- Job: the lowest plate of a quadcopter frame. It clamps four arm roots from below.
- Datum: plate centre, x to the nose, y to the left.
- Arms: 17 mm wide, axes at 54.5° to x, running outward from (±32, ±15.25). Each has M3 bolts there and at (±45.9, ±34.8), with heads under this plate.
- A centre block above carries four M3 cap screws at (±15.25, ±15.25). Their heads, 5.5 mm across and 3 mm high, hang down from its underside and mustn't touch the ground.
- Load: each arm brings 264 N at its outer bolt and 229 N at its inner bolt.
- The craft lands on the arm bolts' heads, 1.65 mm high, on grass and dirt. Dirt must stay out of the electronics above.
- Low cost matters.
- 1,000 a year.

This plate needs a flat outline and twelve holes, so I rout it from phenolic laminate, which is light and cheap and needs no tooling.

It is 3 mm thick. The cap screws' heads are 3 mm high, so they sink into 6.5 mm holes and end flush with the underside. The eight arm bolts get 3.3 mm clearance holes.

Four lobes follow the arms and end square to them, about 9.5 mm beyond the outer bolts. The arm is therefore gripped past its outer hole, where the 264 N acts. Between the lobes the plate draws in to 42 mm across and 78 mm along the centre line, which saves sheet where no arm needs clamping.

I leave out lightening holes. Every hole is filled by a screw or its head, so little dirt gets up through the plate.

The part in CadQuery (millimetres):

```python
"""Belly plate."""

import math
import cadquery as cq

M3_CLEAR = 3.3
HEAD_CLEAR = 6.5
BELLY_T = 3
STACK = 30.5  # flight stack pattern, 30.5 x 30.5, M3
POST_Y = STACK / 2
MID_X = 32
ARM_ANGLE = 54.5
ARM_BOLTS = 24
WAIST_W = 42
ROTORS = {  # side along x, side along y, hand (1: anticlockwise from above), angle of a blade, angle of a spoke
    "rear right": (-1, -1, -1, 2, 25), "front right": (1, -1, 1, 15, 41),
    "front left": (1, 1, -1, 103, 17), "rear left": (-1, 1, 1, 79.5, 61)}
QUARTERS = [(sx, sy) for sx, sy, *_ in ROTORS.values()]


def on_arm(x, y, sx=1, sy=1):
    """The place in plan of a point x along an arm from its inner bolt, and y toward the waist."""
    c, s = math.cos(math.radians(ARM_ANGLE)), math.sin(math.radians(ARM_ANGLE))
    return sx * (MID_X + x * c - y * s), sy * (POST_Y + x * s + y * c)


MID_POSTS = [on_arm(0, 0, *q) for q in QUARTERS]
OUTER_BOLTS = [on_arm(ARM_BOLTS, 0, *q) for q in QUARTERS]
STACK_BOLTS = [(sx * STACK / 2, sy * STACK / 2) for sx, sy in QUARTERS]
LOBE = [(18.5, WAIST_W / 2, 12), (45, 47, 8), (58, 38, 8)]  # clamps an arm's root


def rounded(corners, thickness):
    """A plate whose outline is a polygon of (x, y, corner radius)."""
    body = cq.Workplane("XY").polyline([c[:2] for c in corners]).close().extrude(thickness)
    for x, y, radius in corners:
        if radius:
            corner = cq.selectors.NearestToPointSelector((x, y, thickness / 2))
            body = body.edges("|Z").edges(corner).fillet(radius)
    return body


def both_sides(half):
    return half + [(x, -y, r) for x, y, r in half[::-1] if y]


def both_ends(quarter):
    return [(-x, y, r) for x, y, r in quarter[::-1]] + quarter


plate = (
    rounded(both_sides(both_ends(LOBE + [(39, 11, 10)])), BELLY_T)
    .faces(">Z").workplane(origin=(0, 0, 0))
    .pushPoints(MID_POSTS + OUTER_BOLTS).hole(M3_CLEAR)
    .faces(">Z").workplane(origin=(0, 0, 0))
    .pushPoints(STACK_BOLTS).hole(HEAD_CLEAR)
)

result = plate
```
